People hit emergency stops hard, and ours sit in a thin plastic top cover. Design the support that takes a 150 N blow on either button down to the robot's mast.

Datum is the camera's turning axis at the top of the mast's end plate. That plate reaches 46 mm to each side and 52 mm to the rear, and offers two M5 threads 18 mm to each side, 32 mm behind the axis. Hexagon posts, 7 mm across the flats, rise from it 36 mm to each side and 36 mm behind, and one more on the middle line 17.5 mm behind.

The buttons stand 122 mm to each side and 113 mm behind the axis. They have 22 mm panel threads and nuts, and pass through the cover, whose underside is 77 mm up. One support for both, 20 a year, indoors.

The load starts 61 mm behind the mast plate's edge and far out to one side, so this wants a stiff, tough part. It is one piece of 3 mm S235, laser-cut, bent twice and zinc plated.

The foot lies on the mast plate, a web rises behind it, and a top flange ends exactly 77 mm up, against the cover. Each button's nut clamps cover and flange together through a 22.5 mm hole, so a blow goes into steel. The web widens from 100 mm at the foot to 282 mm at the top, to reach both buttons.

In front the foot narrows to 56 mm and starts 23 mm behind the axis. That lets it pass between the two outer posts and stop short of the middle one.

A blow makes 150 × 61 = 9.2 N m at the plate's edge, or 61 MPa over the foot's 100 mm, and about as much where it narrows toward the screws. It lands off centre and concentrates near one screw, so I want a proof test.

CAD program (CadQuery, mm):

```python
"""Stop bracket."""

import cadquery as cq

WALL = 3  # of all formed covers
CAP_TOP = 1188
PANEL_HOLE_D = 22.5
MAST_TOP = 1100
STOP_AT = (122, 201)
STOP_BRACKET_T, STOP_WEB_Y, STOP_STEM, STOP_MARGIN, STOP_FOOT, STOP_SCREWS = 3, 174, 50, 19, (28, 111, 132), (18, 120)  # the foot's narrow end: half width, from y to y
MAST_CAP_T = 8
CLEAR = {2.5: 2.9, 3: 3.4, 4: 4.5, 5: 5.5, 6: 6.6, 8: 9, 10: 11}
SIDES = (1, -1)
FAR = 500
FRONT_VIEW = "XZ"  # x, z; its normal points to the front

STOP_BRACKET_SCREWS = [(side * STOP_SCREWS[0], STOP_SCREWS[1]) for side in SIDES]


def make_stop_bracket():
    """Takes a blow on either stop button down to the mast's cap. The buttons' nuts clamp the top cap to it.
    Drawn where it stands in the robot: the brief's datum is at x = 0, y = 88, z = 1108; y runs to the rear and z up."""
    t, low, high, half = STOP_BRACKET_T, MAST_TOP + MAST_CAP_T, CAP_TOP - WALL - STOP_BRACKET_T, STOP_AT[0] + STOP_MARGIN
    narrow, toe, heel = STOP_FOOT
    web, back = STOP_WEB_Y, STOP_AT[1] + STOP_MARGIN
    bracket = (
        cq.Workplane("YZ")
        .moveTo(toe, low)
        .lineTo(web - 2 * t, low)
        .tangentArcPoint((web, low + 2 * t), relative=False)
        .lineTo(web, high - t)
        .tangentArcPoint((web + t, high), relative=False)
        .lineTo(back, high)
        .lineTo(back, high + t)
        .lineTo(web + t, high + t)
        .tangentArcPoint((web - t, high - t), relative=False)
        .lineTo(web - t, low + 2 * t)
        .tangentArcPoint((web - 2 * t, low + t), relative=False)
        .lineTo(toe, low + t)
        .close()
        .extrude(half, both=True)
    )
    for side in SIDES:
        beside_stem = (
            cq.Workplane(FRONT_VIEW)
            .polyline([(side * x, z) for x, z in ((STOP_STEM, low - t), (STOP_STEM, low + 5 * t), (half, high - 5 * t), (FAR, high - 5 * t), (FAR, low - t))])
            .close()
            .extrude(-FAR)
        )
        beside_foot = (
            cq.Workplane("XY", origin=(0, 0, low))
            .moveTo(side * narrow, 0)
            .lineTo(side * narrow, heel - 4)
            .tangentArcPoint((side * (narrow + 4), heel), relative=False)
            .lineTo(side * FAR, heel)
            .lineTo(side * FAR, 0)
            .close()
            .extrude(t)
        )
        bracket = bracket.cut(beside_stem).cut(beside_foot)
    button_holes = (
        cq.Workplane("XY", origin=(0, 0, high - t))
        .pushPoints([(side * STOP_AT[0], STOP_AT[1]) for side in SIDES])
        .circle(PANEL_HOLE_D / 2)
        .extrude(3 * t)
    )
    screw_holes = (
        cq.Workplane("XY", origin=(0, 0, low - t))
        .pushPoints(STOP_BRACKET_SCREWS)
        .circle(CLEAR[5] / 2)
        .extrude(3 * t)
    )
    return bracket.cut(button_holes).cut(screw_holes)


result = make_stop_bracket()
```
